Design the piece by which a welded gripper frame bolts to a robot's tool plate. Datum is the tool axis, x along the frame.

The tool plate is 196 across. On an 84 mm radius it has six M8 studs, 20 mm proud, at 0° and ±22° from x and again opposite, and two 8 mm dowels, 8 mm proud, at ±90°. Two 6 mm steel webs of the frame are welded to your part's back, across x: one from x = −63 to −57, one from 53 to 59. They run from beyond y = −100 up to y = 52.

The whole gripper weighs about 22 kg and holds a 20 kg casting 1.05 m from the axis, and the wrist can twist it with 1,000 N m at peak. Foundry use, 1,500 a year.

The dowels can take the twist by themselves: 1,000 / 0.168 = 6.0 kN each, which presses 93 MPa into the plate over the dowel's 8 mm of height. S235 stands that, and it welds to the frame without special care.

A thickness of 10 mm covers the dowels and leaves 10 mm of each stud for its nut. The plate is 196 x 200 mm, so it covers the tool plate and keeps about 9 mm of metal outside the outermost stud holes.

It is laser-cut. The six stud holes are 9 mm, since they only clamp. The two dowel holes are reamed, because they set the gripper's position each time it is changed. At 8.00 mm they would be too tight for that: dowels pressed into the tool plate are 8 m6, up to 8.015 mm, so the gripper would have to be hammered on and prised off. Both holes are therefore 8.05 mm, with a tolerance of +0.015. They are drilled, bored and reamed in one set-up, 168 ± 0.015 mm apart, after the webs are welded on, as the welds' shrinkage would draw them together. The laser leaves them out, since a reamer follows the hole it finds. The smallest hole on the largest dowel has 0.035 mm of play, so the tool plate's designer is asked to hold its dowels 168 ± 0.015 mm apart too: the two spacings then differ by 0.03 mm at most, and the gripper still slides on. The largest hole on the smallest dowel, 8.065 on 8.006 mm, then gives the jaws at most 0.059 / 168 x 1,050 = 0.4 mm of play either way. The nuts go on from the webs' side; the nearest stud stands 15 mm from a web, which leaves room for the nut.

The part in OpenSCAD (millimetres):

```openscad
// Gripper plate.

$fn = 96;

CLEARANCE_8 = 9;
eps = 0.01;

function evenly(count, first = 0) = [for (k = [0 : count - 1]) first + 360 * k / count];

// Angles of evenly spaced groups of holes.
function clusters(count, step, first = 0, groups = 3) =
    [for (middle = evenly(groups, first), k = [0 : count - 1]) middle + step * (k - (count - 1) / 2)];

GRIPPER_CIRCLE = 84;
STUD_ANGLES = clusters(3, 22, 0, 2);
DOWEL_ANGLES = [90, 270];
GRIPPER_DOWEL = 8;
GRIPPER_PLATE = [196, 200];
GRIPPER_PLATE_THICK = 10;
GRIPPER_PLATE_CORNER = 4;
GRIPPER_PLAY = 0.05;  // over the dowels' 8 mm, as they are m6 and the gripper slides on and off; reamed to +0.015 once the webs are welded on

module round_about(radius, angles) {
    for (a = angles)
        rotate([0, 0, a])
            translate([radius, 0, 0])
                children();
}

module hole(d) {
    translate([0, 0, -eps])
        cylinder(d = d, h = GRIPPER_PLATE_THICK + 2 * eps);
}

difference() {
    linear_extrude(GRIPPER_PLATE_THICK)
        offset(r = GRIPPER_PLATE_CORNER)
            offset(delta = -GRIPPER_PLATE_CORNER)
                square(GRIPPER_PLATE, center = true);

    round_about(GRIPPER_CIRCLE, STUD_ANGLES)
        hole(CLEARANCE_8);

    round_about(GRIPPER_CIRCLE, DOWEL_ANGLES)
        hole(GRIPPER_DOWEL + GRIPPER_PLAY);
}
```
